The servos of a drone sit on removable lids in the thin skins of wing and tail. We need the piece inside the skin that a lid is screwed to: four per aircraft, 480 a year.

Take the lid's centre as datum and the skin's inner face as zero height. The skin is flat here and 1 thick, with an opening of 80.8 × 72.8. The bond line between skin and frame is 0.2 thick. The lid is 80 × 72 × 1.2 and must end flush with the skin. Four 2.2 × 9.5 tapping screws go through it from outside, on a 70 × 62 rectangle. With its servo and ribs, the lid needs a passage of 58.8 × 49.

The servo stalls at 2.5 N m on a 30 mm arm, so it pushes along the 70 mm direction with 83 N, about 19 outside the skin and 24 to one side of the lid's centre, along the 62 mm direction. The lid comes off for service now and then. The bond to the skin is permanent.

The thin skin can't hold screws, so this frame gives the lid a seat and the screws a thread. It is printed in PA12, which takes self-tapping screws repeatedly and bonds to the skin once primed. The raised bosses then cost nothing extra.

The outside is 92 × 84 mm, so 5.6 mm lies under the skin all round for glue. The window is 60 × 52 mm. That passes the servo and leaves a 10 mm ledge on which the lid rests, level with the skin: 1 mm of skin and 0.2 mm of glue make up the lid's 1.2 mm.

The frame is 4.5 mm thick. Through a 1.2 mm lid the screws reach 8.3 mm in, so four 7 mm bosses stand 8.5 mm high and give them thread over their whole length. The pilot holes are 1.7 mm.

At stall each screw takes about 83 / 4 = 21 N sideways. The push also twists the lid in its plane, by 83 × 24 = 1992 N mm. The screws stand √(35² + 31²) = 46.8 mm from the centre, so this puts 1992 / (4 × 46.8) = 10.6 N on each, square to that radius. Added to the 21 N at its angle, it brings each of the two screws nearest the rod to about 29 N. The tipping moment, 83 × 19 over 70 mm, adds about 11 N of pull on each of two. Both are small for this thread.

The model, in build123d:

```python
"""Servo frame. z = 0 is its glued face, 0.2 inside the skin's inner face; z points away from the skin, into the wing or fin."""

from build123d import *

PILOT = {2.2: 1.7, 2.9: 2.3}  # for screws that cut their own thread
SERVO_LID_SCREWS = (70, 62)
SERVO_FRAME = (92, 84, 4.5)
SERVO_WINDOW = (60, 52)
SCREW_BOSS = 8.5
MIN_Z = (Align.CENTER, Align.CENTER, Align.MIN)


def grid(long, wide):
    return [(x * long / 2, y * wide / 2) for x in (-1, 1) for y in (-1, 1)]


with BuildPart() as frame:
    with BuildSketch():
        RectangleRounded(*SERVO_FRAME[:2], 5)
        RectangleRounded(*SERVO_WINDOW, 2, mode=Mode.SUBTRACT)
    extrude(amount=SERVO_FRAME[2])
    with Locations(*grid(*SERVO_LID_SCREWS)):
        Cylinder(3.5, SCREW_BOSS, align=MIN_Z)
        Hole(PILOT[2.2] / 2)

result = frame.part
```
